A small delta aircraft has an open equipment bay between its wings. Two identical joiners, one pushed in from each side, meet in the bay and together carry the wings' bending across it.

Offsets are from the centreline, heights from the wing's chord plane.

- Slots through the body: 3.4 mm wide and 24.2 mm high, in the bay's walls at offset 40, webs at offset 70 and ribs at 116. Behind the blade each opens into a point 12 mm deep, so that the body prints without support.
- Wing: the same slot at 116 but without the point, then a slot 18.6 mm high at 166.5 to 167.5. Beyond that the spar room stays 3.4 mm wide and at least 20 mm high to offset 190.
- Bending at 10 g: 4.6 N m at the centreline and 1.6 N m at offset 116, about the fore-and-aft axis.
- Three 2 mm motor wires cross the joiners near offset 18, and a throttle lead near −18, all within 5 mm of the chord plane.
- Permanent assembly, 5 to 35 °C, low mass.
- 200 a year.

The slots allow a blade 3.2 mm thick and 24 mm high. I print it solid in PLA, lying flat, so that bending runs along the beads and not across layers. From its inner end to offset 188 it is 273 mm long, which fits the diagonal of a 220 mm bed.

In the bay each joiner thins to a 1.6 mm leaf. Two leaves glued face to face restore 3.2 mm over a 170 mm lap, which passes both webs at offset 70. Each leaf ends in a 10 mm scarf, so the thickness doesn't change in one step.

Slots 12 × 10 mm, every 18 mm except from offset 60 to 94.5, where the blade stays solid, let the wires through. They lie on the neutral axis and cost only 10³/24³ = 7% of the section modulus. That leaves 285 mm³, so 4.6 N m gives 16 MPa, about a third of solid PLA's strength. Outboard of 116 the height tapers to 16 mm as the moment falls.

CAD program (CadQuery, mm):

```python
"""Wing joiner. Half of the printed spar. The halves lap across the whole bay and past both webs at offset 70, and each leaf runs out in a scarf.

x is the offset from the centreline and y the height from the chord plane, until the last line turns the blade 45° to lie along the bed's diagonal.
"""

import cadquery as cq

ROOT = 116
JOINER_REACH, JOINER_HIGH, JOINER_END, JOINER_THICK = 188, 24, 16, 3.2
JOINER_LAP, JOINER_SCARF, JOINER_SLOT, JOINER_PITCH = 85, 10, (12, 10), 18  # the lap reaches so far to each side

half, ramp, toe = JOINER_THICK / 2, JOINER_LAP - JOINER_SCARF, 0.4
edge = [(-JOINER_LAP, JOINER_HIGH / 2), (ROOT, JOINER_HIGH / 2), (JOINER_REACH, JOINER_END / 2)]
joiner = (
    cq.Workplane("XY")
    .polyline([(x, -y) for x, y in edge] + edge[::-1])
    .close()
    .rarray(JOINER_PITCH, 1, 7, 1)
    .slot2D(*JOINER_SLOT)
    .center((JOINER_LAP + JOINER_REACH) / 2, 0)
    .rarray(JOINER_PITCH, 1, 5, 1)
    .slot2D(*JOINER_SLOT)
    .extrude(half, both=True)
    .edges("|Z and (<X or >X)")
    .chamfer(1)
)

# the other half's leaf, with room for glue at its end
leaf = (
    cq.Workplane("XZ")
    .polyline([(-JOINER_LAP, half), (-JOINER_LAP, toe - half), (-ramp, 0), (ramp + 1, 0), (JOINER_LAP + 1, half - toe), (JOINER_LAP + 1, half)])
    .close()
    .extrude(JOINER_HIGH, both=True)
)

result = joiner.cut(leaf).rotate((0, 0, 0), (0, 0, 1), -45)
```
